The curved wall of a model excavator's bucket is wanted ten times a year; with the two flat brass side plates, which lie flush in its edges 120 mm apart over all, it must hold 1.9 kg of dry sand, about 1.26 litres. From the hook pin, two 3 mm brass ears at 16 mm either side of the middle land on its flat outer face, 10.2 mm from the pin line and 7 to 59 mm behind it, backed by a 1.5 mm brass plate that is soldered inside the wall from side to side, 7 to 63 mm behind the pin, and the cutting edge, a 1.5 mm brass plate 22 mm deep inside the wall, sits 37 mm ahead of the pin and 139 mm from the pin line, on the ear face's side. Digging puts about 100 N on that edge, and every gram of bucket is taken from the sand it may lift.

Weight decides the thickness. The strip is about 298 mm long when flat and 120 mm wide. In 0.8 mm brass it weighs 0.24 kg, while 1.5 mm would add 0.2 kg and cost as much sand. The thin sheet can be used because the side plates and the cutting edge stiffen it, and the 1.5 mm plate inside backs it under the ears. That plate must not be left out: 100 N at the edge, 129 mm from the ears' seat, puts about 6.5 N m through each ear, which would twist the bare sheet between ear and side at about 520 MPa, far past what brass bears. Soldered together, sheet and plate are 2.3 mm thick and about eight times as strong.

The wall starts flat for 58 mm, which seats the ears. It then turns through 90 degrees on a 34 mm radius and 76 degrees on 62 mm, and runs out straight to the cutting edge. These large curves let the sand slide out, and plain bending rolls form them without a press tool.

Brass solders to the ears, sides, inner plate and edge with a torch. The blank is a plain rectangle cut by laser, with no holes, so nothing distorts while it is rolled.

The part in CadQuery (millimetres):

```python
"""Bucket shell.

The hook pin's line runs along y through x = -5, z = 15; x points ahead, z from the pin toward the wall.
"""

import math
import cadquery as cq

BUCKET_W = 120
BUCKET_T = 0.8
BUCKET_SHELL = [(-12, 26), (-104, 26), (-104, 120), (32, 154)]
BUCKET_RADII = (34, 62)


def polar(r, angle, centre=(0, 0)):
    return (centre[0] + r * math.cos(math.radians(angle)), centre[1] + r * math.sin(math.radians(angle)))


def heading(a, b):
    return math.degrees(math.atan2(b[1] - a[1], b[0] - a[0]))


start, low, high, end = BUCKET_SHELL
r_low, r_high = BUCKET_RADII
r_low_out, r_high_out = r_low + BUCKET_T, r_high + BUCKET_T

# The bends' centres, and the angles at which the upper bend ends and has its middle
normal = heading(high, end) + 90
middle = (180 + normal) / 2
c_low = (low[0] + r_low, low[1] + r_low)
c_high = (high[0] + r_high, high[1] - r_high * math.tan(math.radians(180 - normal) / 2))

shell = (
    cq.Workplane("XZ")
    # inside of the bends
    .moveTo(*start)
    .lineTo(c_low[0], low[1])
    .threePointArc(polar(r_low, 225, c_low), (low[0], c_low[1]))
    .lineTo(high[0], c_high[1])
    .threePointArc(polar(r_high, middle, c_high), polar(r_high, normal, c_high))
    .lineTo(*end)
    # outside, back to the start
    .lineTo(*polar(BUCKET_T, normal, end))
    .lineTo(*polar(r_high_out, normal, c_high))
    .threePointArc(polar(r_high_out, middle, c_high), (high[0] - BUCKET_T, c_high[1]))
    .lineTo(low[0] - BUCKET_T, c_low[1])
    .threePointArc(polar(r_low_out, 225, c_low), (c_low[0], low[1] - BUCKET_T))
    .lineTo(start[0], start[1] - BUCKET_T)
    .close()
    .extrude(BUCKET_W / 2, both=True)
)

result = shell
```
